Please design the plate that closes the front of an outdoor rover and carries its main switch and a pressure vent. It must keep out rain to IP54.

Seen from outside, with x from the middle and heights from the ground, it lies in a recess 287 wide, from 122 to 192 high, with corners of radius 10 and a depth of 5.3. A rubber gasket, squeezed to 0.8 mm, lies behind it. The wall has a window of 262 x 42 at height 157, with a notch 22 wide in the middle that rises to 189.6.

Threads in the wall: M3 at x = ±40 and ±113, heights 130 and 184; M4 at ±87, heights 127 and 185. M3 inserts follow at ±138, heights 144 and 170. M3 heads must lie flush. The switch needs a 22.3 hole at (-90, 157), the vent a 12.2 hole at (90, 157). A gloved hand may press the switch with 50 N. Forty a year.

A flat plate with round holes suits laser cutting from 5052 sheet, which stands the weather well under powder coat.

The flush M3 heads set the thickness. Their countersink is 1.66 mm deep and would break through 1.5 mm sheet; 3 mm leaves 1.3 mm of straight hole under it. The plate then ends 1.5 mm below the wall's face, so its edge is protected.

Pressing the switch bends the strip between the screw rows, 54 mm apart: 50 x 54 / 4 = 675 N mm. Across about 38 mm of metal beside the hole, that is 12 MPa.

I make the outline 286 x 69 mm, which leaves 0.5 mm all round for the coating and for tolerance. Twelve countersunk holes and four plain 4.5 mm holes follow the wall's threads and press the gasket all along its rim. The rim is narrowest over the notch, at 1.9 mm.

CAD program (FreeCAD, mm):

```python
"""Front panel. Lies flat, seen from outside: x to the right from the middle, y the height above the ground, outer face on z = 3."""

import FreeCAD as App
import Part
from FreeCAD import Vector

CLEAR = {2: 2.4, 2.5: 2.9, 3: 3.4, 4: 4.5, 5: 5.5, 6: 6.6, 8: 9}
SUNK_HEAD = 2.24  # ISO 10642 head, in thread diameters
PLATE_T = 3
SEAM = 0.5
RECESS_W = 287
RECESS_LOW = 122
RECESS_HIGH = 192
RECESS_R = 10
PANEL_Z = (RECESS_LOW + RECESS_HIGH) / 2
PANEL_SCREWS = [(y, z) for y in (-113, -40, 40, 113) for z in (130, 184)]
PANEL_CORNER_Y, PANEL_CORNER_Z = 138, (144, 170)
PANEL_BOLTS = [(y, z) for y in (-87, 87) for z in (127, 185)]
STOP_HOLE = 22.3
SWITCH_AT, VENT_AT, VENT_HOLE = (-90, 157), (90, 157), 12.2  # on the front panel
DOWN = Vector(0, 0, -1)


def slab(w, h, r, t, at=(0, 0)):
    box = Part.makeBox(w, h, t, Vector(at[0] - w / 2, at[1] - h / 2, 0))
    return box.makeFillet(r, [e for e in box.Edges if e.BoundBox.ZLength > t / 2])


def at_z(points, z):
    return [Vector(x, y, z) for x, y in points]


def holes(d, depth, points):
    return [Part.makeCylinder(d / 2, depth, p, DOWN) for p in points]


def sunk(size, depth, points):
    head, r = SUNK_HEAD * size / 2, CLEAR[size] / 2
    tools = []
    for p in points:
        cone = Part.makeCone(head, r, head - r, p, DOWN)
        shank = Part.makeCylinder(r, depth - (head - r), p + DOWN * (head - r), DOWN)
        tools.append(cone.fuse(shank))
    return tools


PANEL_CORNER_SCREWS = [(s * PANEL_CORNER_Y, z) for s in (-1, 1) for z in PANEL_CORNER_Z]
openings = [(STOP_HOLE, [SWITCH_AT]), (VENT_HOLE, [VENT_AT])]

plate = slab(RECESS_W - 2 * SEAM, RECESS_HIGH - RECESS_LOW - 2 * SEAM, RECESS_R - SEAM, PLATE_T, (0, PANEL_Z))
tools = sunk(3, PLATE_T, at_z(PANEL_SCREWS + PANEL_CORNER_SCREWS, PLATE_T))
for d, points in [(CLEAR[4], PANEL_BOLTS), *openings]:
    tools += holes(d, PLATE_T, at_z(points, PLATE_T))

result = plate.cut(tools)
Part.show(result)
```
